A wall-mounted welding robot of 130 kg needs a mount between its cast base and the cell's flat vertical steelwork, to which the mount is fixed for good. The base stands on four feet within a 289 mm square and is held by four M16 x 45 screws on a 236 mm square, centred on the mount. Each screw passes through 23 mm of foot and washer. The base is hollow and open underneath, and the mount must shut it against dust; a rim round the opening, milled level with the feet, is set on the mount in liquid gasket. The moving arm tips the base with up to 2,000 N m. The wall has 450 x 400 mm to spare, and 5,000 mounts are needed a year.

The screws reach 45 − 23 = 22 mm into the mount. A 25 mm plate takes all of that in thread and leaves 3 mm, so no screw end touches the steelwork and nothing behind the plate needs a nut. Each of the two screws in tension sees 2,000 / 0.236 / 2 = 4.2 kN, which is little for M16.

S235 plate welds straight to the cell's steel, which aluminium would not. The outline is laser-cut, and four through holes are tapped M16. At 400 x 350 mm the plate stands at least 30 mm out from the feet all round, which leaves an edge to weld. The middle stays plain, so it closes the base without a cover of its own. The corners are cut back by 5 mm. The plate weighs 400 × 350 × 25 × 7.85 / 10⁶ = 27 kg, and none of it moves with the arm.

The part in CadQuery (millimetres):

```python
"""Wall plate, drawn lying flat: the base stands on z = 0; on the wall, x runs level, y up and z out into the cell."""

import cadquery as cq

PLATE_WIDTH, PLATE_HEIGHT, PLATE_THICK, PLATE_CORNER = 400, 350, 25, 5
FOOT_PITCH = 236
FOOT_SCREW = 16

result = (
    cq.Workplane("XY")
    .workplane(offset=-PLATE_THICK)
    .rect(PLATE_WIDTH, PLATE_HEIGHT)
    .extrude(PLATE_THICK)
    .edges("|Z")
    .chamfer(PLATE_CORNER)
    .faces(">Z")
    .workplane(origin=(0, 0, 0))
    .rarray(FOOT_PITCH, FOOT_PITCH, 2, 2)
    .hole(FOOT_SCREW)  # the plate is welded to the cell's steelwork
)
```
